- Closes the front of a driverless forklift's chassis and passes the mast's load into it. 100 a year; wet floors.
- Sizes in mm, from the truck's middle and the floor.
- Fits between side plates with inner faces at ±835, from 120 to 670 high.
- Behind it: two lengthwise webs, 20 thick, at ±330.
- Ahead of it: mast lugs, 20 thick, at ±302 and ±352, from 170 to 430 high. Each pair pushes 36 kN rearward and 22 kN down, on an axis 75 ahead and 300 high.
- Also ahead: wheel-housing webs at ±510, from 120 to 480 high. With a full load on the forks, each pushes up with about 15 kN, on an axle 275 ahead.
- Four-point lifting: bosses 60 in diameter and 45 long at ±680, 560 high, about 23 kN each, since the truck's weight lies nearer the front.
- Two posts, held by M12 screws at ±600, 530 and 630 high.
- A 16 mm hose with its end fitting passes at ±170, 480 high. Leads in grommets for 40 mm holes pass at 0, 180 high, and at ±550, 380 high.

The wheels' lift and the mast's thrust decide the thickness. Each lug stands at most 28 mm to one side of the web behind it, so the plate bends only over that short offset: 18 kN x 28 mm = 0.5 kN·m. Over the lug's 260 mm height, 20 mm of plate sees about 29 MPa, and about 60 MPa at the lower end, where the weight on its 75 mm lever adds to the push.

The wheel-housing webs bend it harder, since nothing stands behind them. Each turns on the plate with 15 kN x 275 mm = 4.1 kN·m, so over its 360 mm height the upper half pushes back, and the lower half pulls forward, with 4.1 kN·m / 240 mm = 17 kN. Between the lengthwise web and the side plate, 495 mm apart, that makes at most 17 kN x 170 mm x 325 mm / 495 mm = 1.9 kN·m. If only the 180 mm of plate behind the push carried it, 20 mm would see about 160 MPa. The lead hole, 40 mm further out, leaves 140 mm of that plate for 1.7 kN·m, so about 180 MPa: little more than half of the 345 MPa at which S355 of this thickness yields.

I use one flat piece of S355, 1,670 x 550 x 20 mm, laser cut with all its openings and then welded into the chassis. Welding suits neighbours that meet it on both faces.

The post holes are tapped M12 straight into the plate, which is thick enough for them and needs no nuts inside the chassis. The boss holes are 60.4 mm, so a 60 mm boss passes right through and can be welded on both sides; a lift then doesn't hang on one weld. The hose holes are 60 mm, to pass the end fittings, and the lead holes are 40 mm for their grommets.

The part in build123d (millimetres):

```python
"""Front plate, drawn flat: x runs across the truck, y up from the floor and z forward."""

from build123d import *

SIDES = (-1, 1)
HALF = 850
BASE_LOW, BASE_TOP = 120, 670
SHELL_T = 15
WEB_T = 20
INSIDE = HALF - SHELL_T
SLING_AT = (680, 560)
SLING_BOSS = (60, 45)
BRAKE_INLET = (550, 380)
POST_Y = 600
POST_BOLTS = (530, 630)
RAM_INLET = (170, 480)
SCANNER_INLET = 180
PLUG_HOLE = 40


def span(x0, x1, y0, y1, r=0, mode=Mode.ADD):
    """A rectangle between two pairs of edges in the open sketch."""
    with Locations(((x0 + x1) / 2, (y0 + y1) / 2)):
        if r:
            RectangleRounded(abs(x1 - x0), abs(y1 - y0), r, mode=mode)
        else:
            Rectangle(abs(x1 - x0), abs(y1 - y0), mode=mode)


def holes(points, d):
    with Locations(*points):
        Circle(d / 2, mode=Mode.SUBTRACT)


with BuildPart() as part:
    with BuildSketch():
        span(-INSIDE, INSIDE, BASE_LOW, BASE_TOP)
        holes([(s * RAM_INLET[0], RAM_INLET[1]) for s in SIDES], 60)  # hoses of the rams
        holes([(0, SCANNER_INLET), *[(s * BRAKE_INLET[0], BRAKE_INLET[1]) for s in SIDES]], PLUG_HOLE)  # leads of the front scanner and the brakes
        holes([(s * POST_Y, z) for s in SIDES for z in POST_BOLTS], 12)
        holes([(s * SLING_AT[0], SLING_AT[1]) for s in SIDES], SLING_BOSS[0] + 0.4)
    extrude(amount=WEB_T)

result = part.part
```
